- Closes the gear side of a small servo and hangs the whole servo in its bracket.
- Datum: centre of the joint face, z up; this is also the bracket face.
- Bracket: opening 41 x 20.5 mm, which the body must not exceed above it either; four screws on 49.5 x 10 need 4.5 mm holes.
- Housing below: a lip of 37.62 x 17.62, 1.6 high (0.8 beyond x 5, beneath the output wheel), aligns the two. Four 2 mm thread-forming screws at (±17.8, ±7.8) reach z 5.8.
- Output, x 10: wheel of 16.9 mm at z 1.0 to 5.9; bearing 12.7 x 3.175, underside z 9.0; 6.34 mm shaft passing out, spline from z 15.
- Pressed in, lower faces at z 8.85: pin seat 4.5 x 1.6 at x −1.1; bush 3.4 x 1.6 at x −10.1.
- Gears turning below these: at x −1.1, a wheel of 14.8 mm at z 6.3 to 8.6; at x −10.1, a wheel of 14.7 mm up to z 0.6, with a hub of 9.5 mm up to z 5.8 and a pinion of 4.4 mm from there up to z 8.7.
- Loads: 98 N sideways on the shaft at z 18.7; 255 N at the bearing; 1.47 N m twist.
- Dry indoor use; 50,000 a year.

The cover joins the bearing to the bracket, so ears, housing and bosses are one moulding in PA6-GF30, parted at the joint face. The core forms all the pockets, which keeps the axes true to each other.

- The ears are 3 mm thick and 18.6 mm wide. The side pull tips the servo with 98 × 18.7 = 1,830 N mm. Half of it twists each ear: 3 × 917 / (18.6 × 3²) = 16 MPa. A 1.4 mm rib stiffens each one at the wall.
- The bearing pocket is 12.66 mm, 0.04 under the ring, in a housing of 15.2 mm. Its shoulder touches the outer ring alone.
- The shaft hole is 6.6 mm, 0.13 mm clear a side.
- Seat and bush sit in bosses with 1.1 mm walls. A 2.4 mm spine ties the seat's boss to the bearing housing.
- The opening is 37.6 x 17.6 mm, so the lip enters without play.
- The screw pilots are 1.6 mm at their ends and 8.4 mm deep, which leaves room beyond the screw points.

The model, in CadQuery:

```python
"""Top cover."""

from math import radians, tan
import cadquery as cq

LENGTH, WIDTH = 40, 20  # the whole case at its widest, which is below this cover
TOP_H = 12.8
CORNER_R = 1.2
EDGE_R = 0.25
WALL, DRAFT, LEAD_IN, INSIDE_R, FLOOR_R = 1.1, 0.5, 0.3, 0.4, 0.3
COVER_INSET = 0.1  # this cover is so much narrower a side at the joint face
SCREW_X, SCREW_Y = 17.8, 7.8
COLUMN_R, SCREW_HOLE_D, PILOT_D, PILOT_DEPTH = 2.1, 2.2, 1.6, 8.4
SHOULDER_LOW, SHOULDER_HIGH, SHOULDER_END = 9.5, 12.5, 9.2
KNEE_X, KNEE_R, SLOPE_X = 2, 30, 13.5
DECK_W, DECK_END_X, DECK_END_H = 18, 18.7, 10.2
GROOVE_X, GROOVE_W, GROOVE_DEPTH, BAY_R = -3.4, 1, 0.4, 3.6  # parts pad from deck, and bows round the pad's tongue
PAD_W, PAD_X, PAD_FOOT_X, PAD_R = 17.7, -16.9, -18.8, 0.8
PAD_BEVEL, PAD_BEVEL_L, PAD_BLEND = 0.55, 7, 1  # the bevel climbs the pad's corners, and runs out along its sides
RECESS_X, RECESS_L, RECESS_W, RECESS_DEPTH = -10, 10.8, 16, 0.15
DIMPLE_X, DIMPLE_D, DIMPLE_DEPTH = -6, 1.8, 0.15
BOSS_D, BOSS_TOP, BOSS_ANGLE, BOSS_EDGE_R, BOSS_BLEND, SHAFT_HOLE_D = 13.6, 14.2, 35, 0.8, 0.6, 6.6
EAR_SPAN, EAR_W, EAR_T, EAR_R, EAR_EDGE_R = 54.5, 18.6, 3, 2, 0.15
MOUNT_X, MOUNT_Y, MOUNT_D, MOUNT_SLOT = 49.5, 10, 4.5, 2.5  # standard servo hole pattern
RIB_T, RIB_L, RIB_H, RIB_TIP_H, RIB_LAND = 1.4, 6.1, 1.8, 0.5, 0.9
HOUSING_D, SEAT_WALL, SPINE_T = 15.2, 1.1, 2.4


def centres(pinion_gear, wheel_gear):
    module, pinion_teeth, pinion_shift, _ = pinion_gear
    _, wheel_teeth, wheel_shift, _ = wheel_gear
    return module * ((pinion_teeth + wheel_teeth) / 2 + pinion_shift + wheel_shift)


# Gears: module, teeth, shift, face
WHEEL_1 = (0.3, 49, -0.45, 1.0)
PINION_1 = (0.3, 12, 0.45, 1.85)
PINION_2, WHEEL_3 = (0.3, 12, 0.3, 2.9), (0.3, 48, -0.3, 2.3)
PINION_3, OUTPUT_WHEEL = (0.5, 12, 0.3, 5.35), (0.5, 32, -0.1, 4.9)
OUTPUT_X = 10
CENTRE_X = OUTPUT_X - centres(PINION_3, OUTPUT_WHEEL)
OUTER_X = CENTRE_X - centres(PINION_2, WHEEL_3)
PRESS, PLASTIC_PRESS, BREAK = 0.03, 0.04, 0.1
END_PLAY, FILM, THRUST = 0.15, 0.05, 0.1  # each stub stands proud of its wheel as a thrust face
SEAT_D, BUSH_D, SEAT_L, SEAT_PROUD = 4.5, 3.4, 1.6, 0.25
STUB_1_L = WHEEL_1[3] + THRUST
STUB_3_L = WHEEL_3[3] + THRUST
FLOOR_Z = -2.3
GEAR_1_Z = FLOOR_Z + SEAT_PROUD
GEAR_3_Z = GEAR_1_Z + STUB_1_L + PINION_1[3] + FILM
GEAR_3_TOP = GEAR_3_Z + PINION_3[3] + STUB_3_L
UPPER_SEAT_Z = GEAR_3_TOP + END_PLAY
SHOULDER_Z = 14.15
UPPER_BEARING = (6.35, 12.7, 3.175)  # R188, open; 260 N, of 440 N static
LOWER_BEARING = (6, 10, 3)
RING_SHARE, RING_RELIEF, SLIP = 1 / 7, 0.25, 0.01
OUTPUT_Z = FLOOR_Z - LOWER_BEARING[2]
UPPER_BEARING_Z = OUTPUT_Z + SHOULDER_Z + END_PLAY
SCREW_PLACES = [(sx * SCREW_X, sy * SCREW_Y) for sx in (-1, 1) for sy in (-1, 1)]


def rounded_rect(length, width, radius):
    return cq.Sketch().rect(length, width).vertices().fillet(radius).reset()


def across(points, width):
    """A profile seen from the side, extruded to a width about the middle."""
    return cq.Workplane("XZ", origin=(0, width / 2, 0)).polyline(points).close().extrude(width)


def cylinder(x, z, radius, height):
    return cq.Workplane("XY", origin=(x, 0, z)).circle(radius).extrude(height)


def round_rim(body, radius):
    """Round the upper edges of the walls that stand on the joint face."""
    walls = body.faces().filter(lambda face: face.BoundingBox().zmin < BREAK)
    return walls.edges().filter(lambda edge: edge.BoundingBox().zmin > EAR_T).fillet(radius)


def corner_blocks(radius):
    """Four drafted blocks, each from round a case screw out past the corner."""
    side = 4 * radius
    return (
        cq.Workplane("XY")
        .rarray(2 * (SCREW_X + radius), 2 * (SCREW_Y + radius), 2, 2)
        .placeSketch(rounded_rect(side, side, radius))
        .extrude(TOP_H, taper=-DRAFT)
    )


def room():
    """The inside of the case between its four screw columns, drafted from its mouth to its end."""
    inset = COVER_INSET + WALL
    return (
        cq.Workplane("XY")
        .rect(LENGTH - 2 * inset, WIDTH - 2 * inset)
        .extrude(TOP_H, taper=DRAFT)
        .cut(corner_blocks(COLUMN_R))
        .edges()
        .filter(lambda edge: edge.BoundingBox().zlen > BREAK)
        .filter(lambda edge: abs(edge.Center().x) > SCREW_X + SLIP or abs(edge.Center().y) > SCREW_Y + SLIP)
        .fillet(INSIDE_R)
    )


def shoulders(drop=0):
    """The top cover's side wall, seen from the side, and extruded past both sides."""
    end = LENGTH / 2
    points = [(-end, 0), (end, 0), (end, SHOULDER_END - drop), (SLOPE_X, SHOULDER_HIGH - drop),
              (KNEE_X, SHOULDER_HIGH - drop), (-end, SHOULDER_LOW - drop)]
    knee = cq.selectors.NearestToPointSelector((KNEE_X, 0, SHOULDER_HIGH - drop))
    return across(points, 2 * WIDTH).edges(knee).fillet(KNEE_R)


def pad_section(z, start_x, width, radius=PAD_R):
    section = rounded_rect(KNEE_X - start_x, width, radius)
    return section.moved(cq.Location(cq.Vector((KNEE_X + start_x) / 2, 0, z)))


def top_cover_skin():
    """The top cover's outer body, before it is hollowed."""
    joint_x = GROOVE_X + GROOVE_W / 2
    deck = (
        across([(joint_x, SHOULDER_END), (DECK_END_X + EDGE_R, SHOULDER_END), (DECK_END_X, DECK_END_H),
                (SLOPE_X, TOP_H), (joint_x, TOP_H)], DECK_W)
        .edges()
        .filter(lambda edge: edge.BoundingBox().zmin > DECK_END_H - BREAK and edge.BoundingBox().xlen > 1)
        .fillet(EDGE_R)
    )

    pad = (
        across([(PAD_FOOT_X, SHOULDER_LOW), (joint_x, SHOULDER_LOW), (joint_x, TOP_H), (PAD_X, TOP_H)], PAD_W)
        .edges()
        .filter(lambda edge: edge.Center().x < PAD_X and edge.BoundingBox().zlen > 1)
        .chamfer(PAD_BEVEL)
    )
    for side in (-1, 1):
        bevel = (
            cq.Workplane("YZ", origin=(PAD_X, side * PAD_W / 2, TOP_H))
            .polygon(4, 2 * PAD_BEVEL)
            .workplane(offset=PAD_BEVEL_L)
            .polygon(4, 2 * BREAK)
            .workplane(offset=GROOVE_X + GROOVE_W - PAD_X - PAD_BEVEL_L)
            .polygon(4, 2 * BREAK)
            .loft(ruled=True)
        )
        pad = pad.cut(bevel)

    slope = tan(radians(BOSS_ANGLE))
    cone = cq.Solid.makeCone(
        BOSS_D / 2 + (TOP_H - DECK_END_H) * slope,
        BOSS_D / 2 - (BOSS_TOP - TOP_H) * slope,
        BOSS_TOP - DECK_END_H,
        cq.Vector(OUTPUT_X, 0, DECK_END_H),
    )
    boss = cq.Workplane(obj=cone).faces(">Z").edges().fillet(BOSS_EDGE_R)

    ear_outline = (
        rounded_rect(EAR_SPAN, EAR_W, EAR_R)
        .rarray(MOUNT_X, MOUNT_Y, 2, 2)
        .circle(MOUNT_D / 2, mode="s")
        .reset()
        .rarray(MOUNT_X + MOUNT_D, MOUNT_Y, 2, 2)
        .rect(MOUNT_D, MOUNT_SLOT, mode="s")
        .reset()
        .clean()
    )
    ears = (
        cq.Workplane("XY")
        .placeSketch(ear_outline)
        .extrude(EAR_T, taper=DRAFT)
        .faces(">Z")
        .edges()
        .fillet(EAR_EDGE_R)
    )

    root, tip = LENGTH / 2 + RIB_LAND, LENGTH / 2 + RIB_L
    ribs = (
        across([(-tip, EAR_T), (tip, EAR_T), (tip - BREAK, EAR_T + RIB_TIP_H), (root, EAR_T + RIB_H),
                (-root, EAR_T + RIB_H), (BREAK - tip, EAR_T + RIB_TIP_H)], RIB_T)
        .edges()
        .filter(lambda edge: edge.BoundingBox().zmin > EAR_T + BREAK and abs(edge.Center().y) > BREAK)
        .fillet(EAR_EDGE_R)
    )

    # Walls and sloping shoulders
    skin = (
        cq.Workplane("XY")
        .placeSketch(rounded_rect(LENGTH - 2 * COVER_INSET, WIDTH - 2 * COVER_INSET, CORNER_R - COVER_INSET))
        .extrude(TOP_H, taper=DRAFT)
        .intersect(shoulders())
    )
    skin = round_rim(skin, EDGE_R)

    # Pad and shaft boss, each blended at its foot, and the groove between deck and pad
    pad_foot = cq.selectors.BoxSelector(
        (PAD_FOOT_X, -PAD_W / 2, SHOULDER_LOW), (PAD_X, PAD_W / 2, SHOULDER_LOW + 0.5)
    )
    boss_foot = cq.selectors.BoxSelector(
        (OUTPUT_X - BOSS_D / 2, -BOSS_D / 2, TOP_H - BREAK), (OUTPUT_X, BOSS_D / 2, TOP_H + BREAK)
    )
    skin = skin.union(pad).edges(pad_foot).fillet(PAD_BLEND)
    skin = skin.union(deck).union(boss).edges(boss_foot).fillet(BOSS_BLEND)
    groove = (
        cq.Sketch()
        .circle(BAY_R)
        .push([(-BAY_R / 2, 0)])
        .rect(BAY_R, WIDTH, mode="s")
        .reset()
        .push([(GROOVE_W / 2, 0)])
        .rect(GROOVE_W, WIDTH)
        .reset()
        .circle(BAY_R - GROOVE_W, mode="s")
        .clean()
    )
    skin = skin.cut(cq.Workplane("XY", origin=(GROOVE_X, 0, TOP_H)).placeSketch(groove).extrude(-GROOVE_DEPTH))

    # Recess of the pad, with its dimple
    recess = cq.Workplane("XY", origin=(RECESS_X, 0, TOP_H)).rect(RECESS_L, RECESS_W).extrude(-RECESS_DEPTH)
    dimple = cq.Solid.makeCone(
        DIMPLE_D / 2 - 2 * DIMPLE_DEPTH,
        DIMPLE_D / 2,
        DIMPLE_DEPTH,
        cq.Vector(DIMPLE_X, 0, TOP_H - RECESS_DEPTH - DIMPLE_DEPTH),
    )
    skin = skin.cut(recess).cut(cq.Workplane(obj=dimple))

    # Ears with open holes, and their ribs
    return skin.union(ears).union(ribs)


def pocket(x, z, diameter, depth):
    """A blind hole along +z, with a lead-in at its mouth."""
    r = diameter / 2
    return (
        cq.Workplane("XZ", origin=(x, 0, z))
        .polyline([(0, 0), (r + LEAD_IN / 2, 0), (r, LEAD_IN), (r, depth), (0, depth)])
        .close()
        .revolve(360, (0, 0, 0), (0, 1, 0))
    )


def at_screws(shape):
    return cq.Workplane("XY").pushPoints(SCREW_PLACES).eachpoint(lambda place: shape.moved(place))


(bore, outside, width), boss_z = UPPER_BEARING, UPPER_SEAT_Z + SEAT_PROUD
under_pad = (
    cq.Workplane("XY")
    .placeSketch(
        pad_section(SHOULDER_LOW - WALL, PAD_FOOT_X + WALL / 2, DECK_W - 2 * WALL),
        pad_section(SHOULDER_HIGH - WALL, PAD_X + WALL / 2, PAD_W - 2 * WALL),
    )
    .loft(ruled=True)
    .cut(corner_blocks(COLUMN_R + FILM))
)
hollow = round_rim(shoulders(WALL).intersect(room()), FLOOR_R).union(under_pad)

# Bearing housing, the boss of the seat on a spine, and the boss of the bush
spine = (
    cq.Workplane("XY", origin=((CENTRE_X + OUTPUT_X) / 2, 0, boss_z))
    .rect(OUTPUT_X - CENTRE_X, SPINE_T)
    .extrude(TOP_H - boss_z)
)
hollow = (
    hollow.cut(cylinder(OUTPUT_X, UPPER_BEARING_Z, HOUSING_D / 2, width))
    .cut(cylinder(CENTRE_X, boss_z, SEAT_D / 2 + SEAT_WALL, TOP_H - boss_z).union(spine))
    .cut(cylinder(OUTER_X, boss_z, BUSH_D / 2 + SEAT_WALL, TOP_H - boss_z))
)
cover = top_cover_skin().cut(hollow)

# Bearing pocket; its shoulder bears on the outer ring alone
outer_ring_r = outside / 2 - RING_SHARE * (outside - bore)
cover = (
    cover.cut(pocket(OUTPUT_X, UPPER_BEARING_Z, outside - PLASTIC_PRESS, width))
    .cut(cylinder(OUTPUT_X, UPPER_BEARING_Z, outer_ring_r, width + RING_RELIEF))
    .cut(cylinder(OUTPUT_X, UPPER_BEARING_Z, SHAFT_HOLE_D / 2, BOSS_TOP))
)

# Pockets of the pin seat and the pivot bush
for x, diameter in ((CENTRE_X, SEAT_D), (OUTER_X, BUSH_D)):
    cover = cover.cut(pocket(x, boss_z, diameter - PRESS, SEAT_L - SEAT_PROUD))

# Pilot holes of the case screws
pilot = cq.Solid.makeCone(PILOT_D / 2 + PILOT_DEPTH * tan(radians(DRAFT)), PILOT_D / 2, PILOT_DEPTH)
lead_in = cq.Solid.makeCone(SCREW_HOLE_D / 2, PILOT_D / 2, LEAD_IN)
cover = cover.cut(at_screws(pilot)).cut(at_screws(lead_in))

result = cover
```
